- Floor of a six-rotor drone's hub: it joins six arms to four legs. Datum: the hub's centre, X along one arm.
- Arm seats stand on top, every 60° from X. Each takes four M3 screws from below, at radii of 130 and 143 mm, 16.5 mm either side of the arm's axis. Each seat rests on the plate over a width of up to 42 mm and has a locating lip that hangs down from radius 178.3 mm outward. The hub's top plate, 30 mm above this one, is screwed to the same seats, so the two plates take the arms' bending together, as push and pull.
- Leg flanges, 35 mm square, bolt underneath at X ±66, Y ±54 mm, each with four M3 bolts on a 21 mm square.
- Each motor lifts with 30 N at radius 475 mm.
- Landing: 112.5 N up at each leg, with 10.9 N m tilting it outward.
- Outdoors, on wet grass. Weight counts.
- 50 a year.

The legs decide this plate. Two of them on one side bring 21.8 N m, which across 253 mm of 2.5 mm sheet is 83 MPa on average. Beside the flanges I estimate 240 MPa, to be tested, against the 300 MPa that I allow in 7075-T6. Stress falls with the square of the thickness, so 2 mm would bring that to 375 MPa. I take 2.5 mm.

The outline is a hexagon, 253 mm across flats, with a 42 mm tab on each corner under an arm seat. The tabs end at radius 178 mm, 0.3 mm short of the seats' lips, so the lips can locate on them. A 20 mm radius blends each tab into the hexagon. The middle stays whole, because the moments of opposite legs meet there.

Everything is flat with round 3.2 mm holes, so a laser cuts it in one go without tooling. Anodising protects it from the wet.

CAD program (build123d, mm):

```python
"""Bottom plate."""

import math
from build123d import *

arm_count = 6
bottom_flats = 253
bottom_thickness = 2.5
tab_width = 42
tab_blend = 20
bottom_tab_r = 178
m3_clear = 3.2
root_screw_r = (130, 143)
root_screw_span = 33
plate_corner = 1
flange_pitch = (132, 108)
flange_screw_pitch = 21
arm_angles = [i * 360 / arm_count for i in range(arm_count)]


def pairs(places, span):
    """Two points, span apart across the arm, at each place along it."""
    return [(x, side * span / 2) for x in places for side in (1, -1)]


def corners(width, height, centre=(0, 0)):
    """The four corners of a hole pattern."""
    return [(centre[0] + x, centre[1] + y) for x, y in pairs((width / 2, -width / 2), height)]


root_holes = [tuple(Vector(p).rotate(Axis.Z, a))[:2] for a in arm_angles for p in pairs(root_screw_r, root_screw_span)]
leg_holes = [p for centre in corners(*flange_pitch) for p in corners(flange_screw_pitch, flange_screw_pitch, centre)]


def hub_outline(flats, tab_r):
    """The hexagon with a tab on each corner, blended into its sides."""
    with BuildSketch() as outline:
        RegularPolygon(flats / 2, arm_count, major_radius=False)
        with PolarLocations(tab_r / 2, arm_count):
            Rectangle(tab_r, tab_width)
        fillet(outline.vertices().filter_by(lambda v: math.hypot(v.X, v.Y) < tab_r), tab_blend)
        fillet(outline.vertices().filter_by(lambda v: math.hypot(v.X, v.Y) > tab_r), plate_corner)
    return outline.sketch


with BuildPart() as plate:
    extrude(hub_outline(bottom_flats, bottom_tab_r), bottom_thickness, dir=(0, 0, 1))
    with Locations(*root_holes, *leg_holes):
        Hole(m3_clear / 2)

result = plate.part
```
